Design the column that guides a server lifter's carriage. Datum: foot of its rear face, on the middle line; x forward.

Inside, the carriage runs on four 32 x 9 mm steel rollers, 22 to 31 mm either side of the middle, axles at about x = 27. They press fore and aft, 790 N each, 158 mm apart in height. Side pads reach 21.8 mm either side, ahead of x = 45. A 9 mm neck leaves through the front. Two guard profiles, 6 mm deep with dovetailed edges, slide in beside it and need a 30 mm mouth. The carriage's top rises to 1,524 mm, below a 10 mm buffer.

Behind, M6 screws sit 12 mm either side, at heights 230, 325, 430, 960 and 1,043. A 15 mm belt enters at 122.5 and must lift 18 mm for changing. Below it, a bearing block inside hangs on two countersunk M4 screws on the middle line, at 81 and 97, flush under a crossmember. The lifting screw is greased through the left side, at 634. A plate on the top end brings down 0.95 kN. Low-voltage wires and a mains cord run down separately, with mouths behind at 385 and 919. 400 a year.

Everything the carriage touches is the same along the whole height, so I extrude it in 6063-T6, saw it to 1,534 mm, anodise it, then rout, drill and tap it, so that its bolts earth it through bare threads.

The outline is 68 x 72 mm, with 4 mm sides. The rear wall is 10 mm, which gives the M6 screws their thread and hides two closed 6.6 mm ducts, one for each kind of wiring. In front, thick corners back the rollers' tracks, and inner faces 44 mm apart guide the pads. The rollers' room leaves 1 mm at each track for a bonded hard strip, since steel rollers would groove the aluminium.

The overhang is about 250 N m. With a second moment near 800,000 mm⁴ that is some 12 MPa, and a lean of 2 to 3 mm at full height.

The 30 mm mouth also keeps the die's tongue stout, and its edges carry the dovetail grooves. Four screw ports in the section hold the end plates. A 30 x 40 mm window in the rear wall passes the belt.

The part in CadQuery (millimetres):

```python
"""Mast, with its foot at z = 0. Its front points to -x, against the brief's x, and its left to -y.

Heights such as WINDOW_Z count from the floor, which lies MAST_Z below the foot.
"""

import math

import cadquery as cq

SIDES = (-1, 1)
MAST_D, MAST_W, MAST_FRONT_R, MAST_REAR_R = 68, 72, 18, 4
MAST_Z = 75
MAST_TOP = 1609
MAST_L = MAST_TOP - MAST_Z
FLUTE_R, FLUTE_DEPTH, FLUTE_X = 8, 0.4, (-26, -14)
WALL, FRONT_WALL, REAR_WALL, TRACK_X, TRACK_Y = 4, 6, 10, -44.6, 22  # inside of the mast
OPENING = 30
BRUSH_X = FRONT_WALL / 2 - MAST_D
DUCT_D, DUCT_X, DUCT_Y = 6.6, -REAR_WALL / 2, 20  # the left duct for 24 V, the right for the mains cord alone
PORT_D = 3.4
PORTS = [(x, s * y) for x, y in ((-5, 5), (-56, 27.5)) for s in SIDES]
BOLT_Y = 12
POST_BOLT_Z = (305, 400, 505)
HANDLE_BOLT_Z = (1035, 1118)
LOOM_Z, LOOM_SLOT, GREASE_D, GREASE_AT = (460, 994), (30, 9), 4, (-20, -MAST_W / 2, 709 - MAST_Z)
BLOCK_Z = 149
BLOCK_SCREW_Z = (7, 23)
WINDOW, WINDOW_Z = (30, 40, 4), 208  # high enough to lift the belt off its pulley


def mast_outline():
    return (
        cq.Workplane("XY")
        .box(MAST_D, MAST_W, MAST_L, centered=(False, True, False))
        .translate((-MAST_D, 0, 0))
        .edges("|Z and <X")
        .fillet(MAST_FRONT_R)
        .edges("|Z and >X")
        .fillet(MAST_REAR_R)
    )


def dovetail(side, play=0.0):
    """Holds a guard profile, which carries a brush, in the edge of the mast's opening."""
    height = 2.5
    base_y = side * (OPENING / 2 + 2 + play)
    tip_y = base_y - side * height
    base = 3.2 / 2 + play
    tip = base - height / math.tan(math.radians(72))
    return (
        cq.Workplane("XY")
        .polyline([
            (BRUSH_X - base, base_y),
            (BRUSH_X + base, base_y),
            (BRUSH_X + tip, tip_y),
            (BRUSH_X - tip, tip_y),
        ])
        .close()
        .extrude(MAST_L)
    )


def mast_room():
    half = [(-REAR_WALL, MAST_W / 2 - WALL), (TRACK_X, MAST_W / 2 - WALL), (TRACK_X, TRACK_Y), (FRONT_WALL - MAST_D, TRACK_Y)]
    room = (
        cq.Workplane("XY")
        .polyline(half + [(x, -y) for x, y in half[::-1]])
        .close()
        .extrude(MAST_L)
        .edges("|Z")
        .fillet(0.8)
    )
    for x, y in PORTS:  # screw ports, open to the inside
        angle = 180 if x > TRACK_X else -122 if y > 0 else 122
        slit = cq.Workplane("XY").rect(8, PORT_D / 2, centered=(False, True)).extrude(MAST_L)
        port = cq.Workplane("XY").circle(PORT_D / 2).extrude(MAST_L).union(slit)
        room = room.union(port.rotate((0, 0, 0), (0, 0, 1), angle).translate((x, y, 0)))
    room = room.union(cq.Workplane("XY").center(BRUSH_X, 0).rect(FRONT_WALL + 2, OPENING).extrude(MAST_L))
    for s in SIDES:
        room = room.union(dovetail(s, 0.15))
    return room


MAST_BOLTS = [(s * BOLT_Y, z - MAST_Z) for z in POST_BOLT_Z + HANDLE_BOLT_Z for s in SIDES]
MAST_SINKS, SINK_D = [(0, BLOCK_Z + z - MAST_Z) for z in BLOCK_SCREW_Z], 9.2
LOOMS = [(s * DUCT_Y, z - MAST_Z) for z in LOOM_Z for s in SIDES]

mast = mast_outline().cut(mast_room())
mast = mast.cut(
    cq.Workplane("XY").pushPoints([(DUCT_X, s * DUCT_Y) for s in SIDES]).circle(DUCT_D / 2).extrude(MAST_L)
)
for x in FLUTE_X:
    flutes = [(x, s * (MAST_W / 2 + FLUTE_R - FLUTE_DEPTH)) for s in SIDES]
    mast = mast.cut(cq.Workplane("XY").pushPoints(flutes).circle(FLUTE_R).extrude(MAST_L))

mast = mast.cut(cq.Workplane("YZ").pushPoints(MAST_BOLTS).circle(6 / 2).extrude(-REAR_WALL))
mast = mast.cut(cq.Workplane("XZ", origin=GREASE_AT).circle(GREASE_D / 2).extrude(-WALL))
mast = (
    mast.copyWorkplane(cq.Workplane("YZ"))
    .pushPoints(MAST_SINKS)
    .cskHole(2 * 2.25, SINK_D, 90, depth=REAR_WALL)
)
# long mouths, which the cables enter at a flat angle
mast = mast.cut(cq.Workplane("YZ").pushPoints(LOOMS).slot2D(*LOOM_SLOT, angle=90).extrude(DUCT_X))

window_w, window_h, window_r = WINDOW
window = (
    cq.Workplane("XY")
    .box(REAR_WALL, window_w, window_h, centered=(False, True, True))
    .edges("|X")
    .fillet(window_r)
    .translate((-REAR_WALL, 0, WINDOW_Z - MAST_Z))
)
result = mast.cut(window)
```
